Two plastic housing shells of an IP67 actuator meet on a flat joint, and this seal closes the lower part of it. It lies in a groove 0.9 mm wide and 1.0 mm deep in all, half in each shell, whose centreline has 0.7 mm bends and runs, in mm from the front bolt and the plunger's axis, from (4.8, -6.8) through (4.8, -5.1), (3.25, -5.1), (3.25, -8.8), (-18.95, -8.8), (-18.95, -17.95) and (-30.65, -17.95) to (-30.65, -14.8). It must seal against a bellows cuff at the first end and a grommet at the last, where no screw is near and the joint may open 0.24 mm at 60 °C; a brushed motor shares the sealed space, and 50,000 are needed a year.

The joint can open by a quarter of a millimetre, so the section has to be tall and soft. I make it 1.4 mm high and 0.6 mm wide with round edges, in 40 Shore A silicone. Closed to 1.0 mm it is squeezed 29%; with the joint 0.24 mm open it still keeps (1.4 - 1.24) / 1.4 = 11%.

The section is 0.76 mm² in a 0.9 mm² groove. It fills 85%, so the rubber has somewhere to go and does not prise the shells apart.

Such a thin strip would tip over if it were straight, but the bends moulded into it keep it upright while the second shell comes down. Each end stands 0.15 mm beyond the groove, so that it presses on the cuff and on the grommet.

It is pressed to shape and post-cured for 4 hours at 200 °C. A bead cured inside the housing could give off siloxane, which harms the motor's brushes.

The part in build123d (millimetres):

```python
"""Lower joint seal."""

from build123d import *

WALL = 1.7  # the seal's groove and a land each side of it
RUN = 0.15  # on the radius of sliding fits
BARREL_REAR = -50.8
FRONT = 4.1
TAIL_R, TAIL = 6.7, -53.3
BLOCK_Z = 6.9
KEEL_Z = -9.5
POCKET_FRONT = -18.1
POCKET_Z = -18.8
BAY_REAR = -31.5
RAMP_REAR = -21.5
NOSE_SEAT_R = 6.8
NOSE_SEAT_END = 5.5
MOTOR_X, BULKHEAD_T = -25.1, 1.1
MOTOR_GAP = 0.2
BULKHEAD_FRONT = MOTOR_X + MOTOR_GAP + BULKHEAD_T
CAM_R = 6
TRACK_LOW = -14.4
PISTON_R = CAM_R
KEY_Z = 7.8
WIRE_Z = -13.3
WINDOW_H = 3
SEAL_W = 0.6
SEAL_H = 1.4
SEAL_BEND = 0.7
SEAL_PROUD = 0.15
BORE_R = PISTON_R + RUN
KEYWAY_Z, KEYWAY_REAR = KEY_Z + RUN, TRACK_LOW
FLOOR_Z = POCKET_Z + WALL
SIDE = Plane.XZ  # the parting plane, on which the seal's line is drawn


def seal_lines():
    """The middle of the walls at the shell joint: one line over the motor and one under the pocket, each from the bellows' cuff to the grommet."""
    out = WALL / 2
    nose_x, nose_z, front_x = (FRONT + NOSE_SEAT_END) / 2, NOSE_SEAT_R - WALL, FRONT - out
    key_z, bore_z, motor_z = KEYWAY_Z + out, BORE_R + out, BLOCK_Z - out
    step_x, tail_x, bay_x, wall_x = BULKHEAD_FRONT - out, TAIL + out, BAY_REAR + out, POCKET_FRONT - out
    window = WINDOW_H / 2 - SEAL_PROUD
    nose = [(nose_x, NOSE_SEAT_R + SEAL_PROUD), (nose_x, nose_z), (front_x, nose_z), (front_x, key_z)]
    upper = [*nose, (KEYWAY_REAR, key_z), (RAMP_REAR, bore_z), (step_x, bore_z), (step_x - bore_z + motor_z, motor_z), (BARREL_REAR + WALL, motor_z),
             (tail_x, TAIL_R - out), (tail_x, KEEL_Z + out), (bay_x, KEEL_Z + out), (bay_x, WIRE_Z + window)]
    lower = [*((x, -z) for x, z in nose), (wall_x, -key_z), (wall_x, FLOOR_Z - out), (bay_x, FLOOR_Z - out), (bay_x, WIRE_Z - window)]
    lines = []
    for points in (upper, lower):
        with BuildLine(SIDE) as line:
            FilletPolyline(*points, radius=SEAL_BEND)
        lines.append(line.wire())
    return lines


def across(line):
    """The plane square to a seal's line at its start."""
    return Plane(line @ 0, x_dir=(0, 1, 0), z_dir=line % 0)


line = seal_lines()[1]

with BuildPart() as seal:
    with BuildSketch(across(line)):
        SlotOverall(SEAL_H, SEAL_W)
    sweep(path=line)

result = seal.part
```
